A monitor arm is bolted to a robot's column through a thin sheet cover, and the cover stands clear of the column. Tightening the bolts would dent it. We want a piece at each bolt that carries the clamping force past the gap.

Datum: the column's outer face. Round each M6 thread the column has a seat 16.00 mm in diameter and 3 mm deep. The cover's inner face is 11.5 mm outside the datum, and the arm's foot bears on the cover's outside.

Each bolt is drawn up to about 5 kN. The arm adds some 140 N of pull on a bolt. The pieces go in before the cover and must stay put while it is fitted, with nobody able to reach them. Two bolts a machine make 400 pieces a year.

The length follows from the gap: 11.5 mm plus the 3 mm seat makes 14.5 mm, so the end lies flush against the inside of the cover. This size is to be held closely, and the piece is faced to it.

A diameter of 16.03 mm gives 0.03 mm of press in the seat, so the spacer stays in the column while the cover goes on. The diameter is therefore held closely too, to ±0.01 mm, which leaves at least 0.02 mm of press in a 16.00 mm seat; turned 0.1 mm under size, the piece would drop out. The bolt passes freely through a 6.6 mm bore.

The ring-shaped end has about 143 mm², so 5 kN presses it with 35 MPa. Aluminium 6061-T6 carries that easily. Being round, it is turned from bar, drilled and parted off. Chamfers of 0.5 mm at both ends lead it into its seat, whichever way round it is picked up.

The model, in build123d:

```python
"""Arm spacer. z = 0 is the floor of its seat, 3 mm inside the column's outer face; z runs outward to the cover."""

from build123d import *

CLEAR = {3: 3.4, 4: 4.5, 5: 5.5, 6: 6.6, 8: 9.0}
T = 1.5  # all covers
LEAD_IN = 0.5  # chamfer round the outside of both ends
HALF_W = 370
INNER_W = HALF_W - T
COLUMN_IN = 342
COLUMN_T = 15
ARM_SEAT, SPACER_PRESS = (16, 3), 0.03
ARM_SPACER = (ARM_SEAT[0] + SPACER_PRESS, INNER_W - COLUMN_IN - COLUMN_T + ARM_SEAT[1])
UP = (Align.CENTER, Align.CENTER, Align.MIN)


def barrel(d, z0, z1, mode=Mode.ADD):
    with Locations((0, 0, min(z0, z1))):
        Cylinder(d / 2, abs(z1 - z0), align=UP, mode=mode)


with BuildPart() as spacer:
    barrel(ARM_SPACER[0], 0, ARM_SPACER[1])
    chamfer(spacer.edges().filter_by(GeomType.CIRCLE), LEAD_IN)
    Hole(CLEAR[6] / 2)

result = spacer.part
```
